Please design the lower cover of an inclined drive on a waterjet head. It keeps spray and garnet out and grease in, and it faces the splash.

Heights are from the housing's lower end. The housing is recessed Ø104.4 by 10 mm there, then bored Ø86, with six M3 threads on a 47.5 mm radius in the recess's floor. A Ø35 sleeve turns in the middle and runs in a standard 35 × 52 × 7 lip seal. A Ø80 disc on that sleeve throws water off; its upper face is at 2 mm. Inside, a Ø58 flange turns with its underside at 12.5 mm. A flat switch, 8 × 22 × 5 mm with two M3 screws 15 mm apart, must look at that flange's edge from 0.7 mm away, at 135° from the first thread. Yearly need: 40.

The seal must sit true to the housing, so pilot and seal seat are turned in one chucking from 6061, which is then anodised. The flange is Ø104 × 10 and lies flush in the housing's recess. A Ø85.85 pilot rises 5 mm into the bore, with an O-ring groove in it.

The seal's Ø52 seat runs from 5 to 12 mm and is loaded from inside. Below it a 2 mm lip with a Ø36 hole stops the seal from dropping out and leaves only 0.5 mm round the sleeve.

From below, a recess of Ø84 × 3 takes the upper half of the turning disc, so splash has to turn a corner to reach the seal. On top, a recess of Ø62 × 3 clears the turning flange by 0.5 mm underneath and 2 mm round it. The six screw heads are sunk 4 mm from below. The switch's two M3 threads are blind and leave the cover closed.

CAD program (CadQuery, mm):

```python
"""B seal cover."""

import cadquery as cq

COVER_FIT = 0.15  # off the housing's bore, for the pilot's diameter
EDGE = 0.5  # lead-in chamfer
PITCH = {3: 0.5, 4: 0.7, 5: 0.8, 6: 1, 8: 1.25}
CLEAR = {3: 3.4, 4: 4.5, 5: 5.5, 6: 6.6, 8: 9}
SINK = {3: 6.5, 4: 8, 5: 10, 6: 11, 8: 15}
GROOVE_W = 2
GROOVE_DEEP = 1.2
HOME_GAP = 0.7  # from the flange's edge to the flat switch, as its screw holes place it
B_GEAR_ROOM_D = 86
B_COVER_D, B_COVER_T, B_COVER_PILOT, B_COVER_SCREW_R, B_COVER_SCREWS, B_COVER_GRIP = 104, 10, 5, 47.5, 6, 6
B_SEAL, B_SEAL_UP = (35, 52, 7), 5
B_HOME_AT = 135
B_HOME_SIZE = (8, 22, 5)
B_HOME_SCREWS = (-7.5, 7.5)
SLINGER_D = 80
SHAFT_FLANGE_D = 58


def corners(profile):
    """The (radius, height) points of a turned section, with its chamfers cut."""
    points = [cq.Vector(p[0] / 2, p[1]) for p in profile]
    out = []
    for k, (point, given) in enumerate(zip(points, profile)):
        if len(given) == 2:
            out.append(point)
        else:
            out += [point + (other - point).normalized() * given[2] for other in (points[k - 1], points[(k + 1) % len(points)])]
    return [(p.x, p.y) for p in out]


def seal_groove(d, z):
    """For an O-ring at z in a shaft, listed upward."""
    floor = d - 2 * GROOVE_DEEP
    start, end = z - GROOVE_W / 2, z + GROOVE_W / 2
    return [(d, start), (floor, start), (floor, end), (d, end)]


def core(d, pitch):
    return d - pitch


B_SEAL_TOP = B_SEAL_UP + B_SEAL[2]
B_COVER_TOP = B_COVER_T + B_COVER_PILOT
B_HOME_SEAT = cq.Workplane("XY").transformed(offset=(0, 0, B_COVER_TOP), rotate=(0, 0, B_HOME_AT))
B_HOME_HOLES = [((SHAFT_FLANGE_D + B_HOME_SIZE[0]) / 2 + HOME_GAP + 0.5, y) for y in B_HOME_SCREWS]
B_COVER = [
    (B_SEAL[0] + 1, 3), (SLINGER_D + 4, 3), (SLINGER_D + 4, 0), (B_COVER_D, 0, EDGE), (B_COVER_D, B_COVER_T, EDGE),
    (B_GEAR_ROOM_D - COVER_FIT, B_COVER_T), *seal_groove(B_GEAR_ROOM_D - COVER_FIT, B_COVER_T + 2.5), (B_GEAR_ROOM_D - COVER_FIT, B_COVER_TOP, EDGE),
    (SHAFT_FLANGE_D + 4, B_COVER_TOP), (SHAFT_FLANGE_D + 4, B_SEAL_TOP), (B_SEAL[1], B_SEAL_TOP, EDGE), (B_SEAL[1], B_SEAL_UP),
    (B_SEAL[0] + 1, B_SEAL_UP)]

cover = cq.Workplane("XZ").polyline(corners(B_COVER)).close().revolve(360, (0, 0), (0, 1))

# cap screws, their heads sunk from below
underside = cq.Workplane(cq.Plane(origin=(0, 0, 0), xDir=(1, 0, 0), normal=(0, 0, -1)))
cover = (
    cover.copyWorkplane(underside)
    .polarArray(B_COVER_SCREW_R, 0, 360, B_COVER_SCREWS)
    .cboreHole(CLEAR[3], SINK[3], B_COVER_T - B_COVER_GRIP, B_COVER_T)
)

# tapped holes for the home switch
cover = (
    cover.copyWorkplane(B_HOME_SEAT)
    .pushPoints(B_HOME_HOLES)
    .hole(3, 8)
    .pushPoints(B_HOME_HOLES)
    .hole(core(3, PITCH[3]), 8 + 2 * PITCH[3])
)

result = cover
```
